Closing the back of a robot's greased gear case, this part carries a motor and the rear bearing of the gear that it drives. The datum is the case's rear face and the gear's axis. The motor has a 60 mm square flange, a 50 mm pilot 3 mm high and four M5 screws on 70 mm. It sits 60.75 mm above the axis, with its flange 12 mm behind the datum so that the gears meet. On the axis are a 6809 bearing (45 × 58 × 7) that starts at the datum, a 1.5 mm wave spring behind it, and a 34 × 45 × 7 lip seal on a Ø34 tube. The mouth to be closed is Ø114 on the axis and 60 mm wide up to 90 above it. The case has M4 threads at (±52, -36), (±58, 32), (±39, 83) and 4 mm pins, which stand out 10 mm, at (±46, 57). The opening round it spans ±68 mm, from 66 below to 97 above. Gear load is 150 N; 400 a year.

The gear mesh depends on the distance between motor and bearing, so both seats and the pin holes are bored from the front in one set-up. That points to milling from 6061 plate; at 150 N strength isn't the issue.

Bearing, spring and seal stack up to 15.5 mm, so the plate is 18 mm thick, and the remaining 2.5 mm form a lip behind the seal. The motor needs its flange 12 mm back, so a pocket 6 mm deep sinks it from behind. A step at that mouth takes a 1 mm O-ring round the pilot.

Between the 58 mm and 50 mm bores 6.7 mm of metal is left. The bearing's seat is 0.02 mm over size, so that the spring can push the ring. The pin holes are 0.03 mm over size and blind, so no grease leaks along them. The motor's threads go right through, so its screws are set with thread sealant, and the plate lies on flange sealant. The outline stays 2 mm or more inside the opening.

CAD program (CadQuery, mm):

```python
"""J4 motor plate. y runs back along the gear's axis, with the case's rear face at y = -95; z is up."""

import math
import cadquery as cq

LEAD = 0.5  # lead-in chamfer of seats
PILOT_LEAD, PILOT_CORD = 0.3, 1  # a small lead-in and a thin O-ring leave most of a short motor pilot in its seat
DOWEL_PLAY = 0.03  # paired dowels are pressed into one piece; the other's holes or slot are so much wider
RING_PLAY = 0.02  # G6 seats and g6 journals, where a bearing's ring floats
PRELOAD_T = 1.5  # a wave spring behind a floating ring, as fitted
POINT = math.tan(math.radians(20))  # 140 degree drills on the mill
CLEAR = {3: 3.4, 4: 4.5, 5: 5.5, 6: 6.6, 8: 9, 10: 11, 16: 17.5}

# AC servo motor 60 frame 400 W
MOTOR_PILOT, MOTOR_PCD, MOTOR_SCREW = 50, 70, 5

ELBOW_JOINT = -95
GEAR_MODULE, GEAR_TEETH, PINION_TEETH = 1.5, 54, 27
J4_MOTOR_AT = (0, GEAR_MODULE * (GEAR_TEETH + PINION_TEETH) / 2)
J4_BEARING = (45, 58, 7)
J4_SEAL = (34, 45, 7)
J4_PLATE = [(34, -64), (66, -34), (66, 58), (42, 95), (-42, 95), (-66, 58), (-66, -34), (-34, -64)]
J4_PLATE_T = 18
J4_PLATE_SCREWS = [(52, -36), (58, 32), (39, 83), (-39, 83), (-58, 32), (-52, -36)]
J4_PLATE_DOWELS = [(-46, 57), (46, 57)]
J4_PLATE_BACK, J4_MOTOR_WALL = ELBOW_JOINT + J4_PLATE_T, 12
J4_MOTOR_SEAT, J4_SPRING_SEAT = ELBOW_JOINT + J4_MOTOR_WALL, ELBOW_JOINT + J4_BEARING[2] + PRELOAD_T


def turned(profile):
    """A solid of revolution about the y axis, from points (radius, y)."""
    return cq.Workplane("XY").polyline(profile).close().revolve(360, (0, 0, 0), (0, 1, 0))


front = cq.Workplane("XZ", origin=(0, ELBOW_JOINT, 0))

plate = (
    front.polyline(J4_PLATE).close().extrude(-J4_PLATE_T)
    .edges("|Y and (>X or <X)").fillet(20)
    .edges("|Y and >Z").fillet(8)
    .edges("|Y and <Z").fillet(30)
)

# bearing seat, seal seat and way for the cable tube
bearing_r, seal_r, way_r = (J4_BEARING[1] + RING_PLAY) / 2, J4_SEAL[1] / 2, (J4_SEAL[0] + 4) / 2
seal_end = J4_SPRING_SEAT + J4_SEAL[2]
plate = plate.cut(turned([
    (0, ELBOW_JOINT),
    (bearing_r + LEAD, ELBOW_JOINT),
    (bearing_r, ELBOW_JOINT + LEAD),
    (bearing_r, J4_SPRING_SEAT),
    (seal_r + LEAD, J4_SPRING_SEAT),
    (seal_r, J4_SPRING_SEAT + LEAD),
    (seal_r, seal_end),
    (way_r, seal_end),
    (way_r, J4_PLATE_BACK),
    (0, J4_PLATE_BACK),
]))

# motor face
motor_face = (
    cq.Workplane("XZ", origin=(0, J4_MOTOR_SEAT, 0))
    .center(0, J4_MOTOR_AT[1] + 8)
    .rect(64, 80)
    .extrude(-(J4_PLATE_T - J4_MOTOR_WALL))
    .edges("|Y").fillet(7)
)
plate = plate.cut(motor_face)

# motor seat, with a step at its mouth for the O-ring that lies round the pilot
pilot_r, step_r = MOTOR_PILOT / 2, MOTOR_PILOT / 2 + 1.4 * PILOT_CORD
step = J4_MOTOR_SEAT - 0.75 * PILOT_CORD
motor_seat = turned([
    (0, ELBOW_JOINT),
    (pilot_r + LEAD, ELBOW_JOINT),
    (pilot_r, ELBOW_JOINT + LEAD),
    (pilot_r, step - PILOT_LEAD),
    (pilot_r + PILOT_LEAD, step),
    (step_r, step),
    (step_r, J4_MOTOR_SEAT),
    (0, J4_MOTOR_SEAT),
])
plate = plate.cut(motor_seat.translate((0, 0, J4_MOTOR_AT[1])))

# motor screws
plate = plate.copyWorkplane(front).center(*J4_MOTOR_AT).polarArray(MOTOR_PCD / 2, 45, 360, 4).hole(MOTOR_SCREW)

# screw holes
plate = plate.copyWorkplane(front).pushPoints(J4_PLATE_SCREWS).hole(CLEAR[4])

# dowels
dowel_r, drill_r = (4 + DOWEL_PLAY) / 2, 3.8 / 2
dowel_end = ELBOW_JOINT + 11  # blind, so they are shut in
dowel_hole = turned([
    (0, ELBOW_JOINT),
    (dowel_r, ELBOW_JOINT),
    (dowel_r, dowel_end),
    (drill_r, dowel_end),
    (drill_r, dowel_end + 1.5),
    (0, dowel_end + 1.5 + drill_r * POINT),
])
for x, z in J4_PLATE_DOWELS:
    plate = plate.cut(dowel_hole.translate((x, 0, z)))

result = plate
```
